Requirement: hold a sheet-metal deck above the sealed hull of a firefighting robot, at six places, without letting water into the hull. That makes 360 a year.

- Datum: top of the hull plate, which is 10 mm thick with an M8 thread right through.
- A bonded sealing washer, 14 × 8.7 × 1 mm, lies on the plate under the part. A lip in its bore centres it on the stud.
- The deck's underside is 46 mm up. An M8 × 16 screw comes down through the deck, which is 2 mm thick, or 4 mm where a panel lies on it.
- Each place carries about 5 kg, plus shaking from the tracks.
- Keep within 20 mm of the axis, as a lid lies beside some of the places.
- Water and soot settle round it.
- The deck comes off for service, and the part should stay put.

Hexagon bar, 17 mm across flats, suits a post that must be tightened hard onto a seal: a spanner grips it and nothing needs milling. Free-cutting steel turns quickly at 360 a year, and zinc plating protects it.

The body is 45 mm high, which with the 1 mm washer fills the 46 mm under the deck. Its flat foot covers the whole 14 mm washer. The M8 stud below is 11 mm long: 1 mm passes the washer and 10 mm reach to the underside of the hull plate. Its neck, where the washer sits, is 6.1 mm thick, so the washer needs its centring lip: a plain one could slip 1.3 mm aside and open over the threaded hole.

The upper M8 thread is 16 mm deep, enough for the 14 mm of screw that pass a single sheet. It is blind and leaves over 26 mm of solid steel beneath, so water that runs down the deck screw can't reach the hull.

The model, in build123d:

```python
"""Deck post. z = 0 is the foot of the hexagon, on the washer, 1 mm above the top of the hull plate; z points up."""

import math
from build123d import *

COARSE = {3: 0.5, 4: 0.7, 5: 0.8, 6: 1, 8: 1.25, 10: 1.5, 12: 1.75, 16: 2, 20: 2.5}
POST_TAP = 16
FLOOR_Z = 130
HULL_TOP = 460
TUB_T = 5
LID_T = 10
GASKET_GAP = 4
BONDED = {8: (14, 8.7, 1), 10: (16, 10.7, 1.5)}  # bonded sealing washers: outside, bore, thickness
LID_TOP = HULL_TOP + GASKET_GAP + LID_T
SERVICE_TOP = LID_TOP + GASKET_GAP + LID_T
RAIL_T = 12
RAIL_Z = FLOOR_Z + TUB_T + RAIL_T
SKIN = 2
DECK_Z = 508
SPINE_Z = 544
TRAY_Z = 376
TRAY_T = 6
DOWN = (Align.CENTER, Align.CENTER, Align.MAX)
CUT = Mode.SUBTRACT


def stud_down(d, pitch, shoulder, length):
    """A thread below a shoulder, with its relief."""
    root, relief = d - 1.5 * pitch, shoulder - 2 * pitch
    return [(0, shoulder - length), (d, shoulder - length, 0.75 * pitch), (d, relief), (root, relief), (root, shoulder)]


def corners(across_flats):
    return across_flats / math.cos(math.radians(30))


def post_section(height):
    return [*stud_down(POST_STUD, COARSE[POST_STUD], 0, POST_STUD_L), (corners(POST_HEX), 0, 1), (corners(POST_HEX), height, 1), (0, height)]


POST_HEX, POST_STUD, POST_STUD_L, BONDED_T = 17, 8, 11, BONDED[8][2]
POSTS = {  # height, female thread
    "Deck post": (DECK_Z - SKIN - HULL_TOP - BONDED_T, 8),
    "Lid post": (DECK_Z - SKIN - LID_TOP - BONDED_T, 8),
    "Column post": (SPINE_Z - LID_TOP - BONDED_T, 8),
    "Panel post": (SPINE_Z - SKIN - SERVICE_TOP - BONDED_T, 6),
    "Tray post": (TRAY_Z - TRAY_T - RAIL_Z, 6),
}


def chamfered(section):
    """The (radius, z) corners of a half section, with its chamfers worked in."""
    points, out = [Vector(p[0] / 2, p[1]) for p in section], []
    for k, (p, given) in enumerate(zip(points, section)):
        near = (points[k - 1], points[(k + 1) % len(points)])
        out += [p + (q - p).normalized() * given[2] for q in near] if len(given) > 2 else [p]
    return [(p.X, p.Y) for p in out]


def outline(points, radius=0, plane=Plane.XY):
    """A closed sketch through points, with round corners."""
    turning = sum(a[0] * b[1] - a[1] * b[0] for a, b in zip(points, [*points[1:], points[0]]))
    with BuildSketch(plane) as sketch:
        Polygon(*(points if turning > 0 else points[::-1]), align=None)
        if radius:
            fillet(sketch.vertices(), radius)
    return sketch.sketch


def turn(section, mode=Mode.ADD):
    """Revolves a half section about z."""
    revolve(outline(chamfered(section), plane=Plane.XZ), Axis.Z, mode=mode)


def sink(d, depth, *places):
    """Holes that go down from each place."""
    with Locations(*places):
        Cylinder(d / 2, depth, align=DOWN, mode=CUT)


def pilot_depth(d, depth):
    return depth + 2 * COARSE[d]


def tap(d, depth, *places):
    """Blind threads that go down from each place, with the tap drill's hole under them."""
    sink(d, depth, *places)
    sink(round(d - COARSE[d], 1), pilot_depth(d, depth), *places)


def make_from_hexagon(section, across_flats):
    with BuildPart() as piece:
        with BuildSketch(Plane.XY.offset(section[0][1])):
            RegularPolygon(across_flats / 2 - 0.01, 6, major_radius=False)
        extrude(amount=section[-1][1] - section[0][1])
        turn(section, Mode.INTERSECT)
    return piece.part


name = "Deck post"

height, socket = POSTS[name]
with BuildPart() as post:
    add(make_from_hexagon(post_section(height), POST_HEX))
    tap(socket, POST_TAP, (0, 0, height))

result = post.part
```
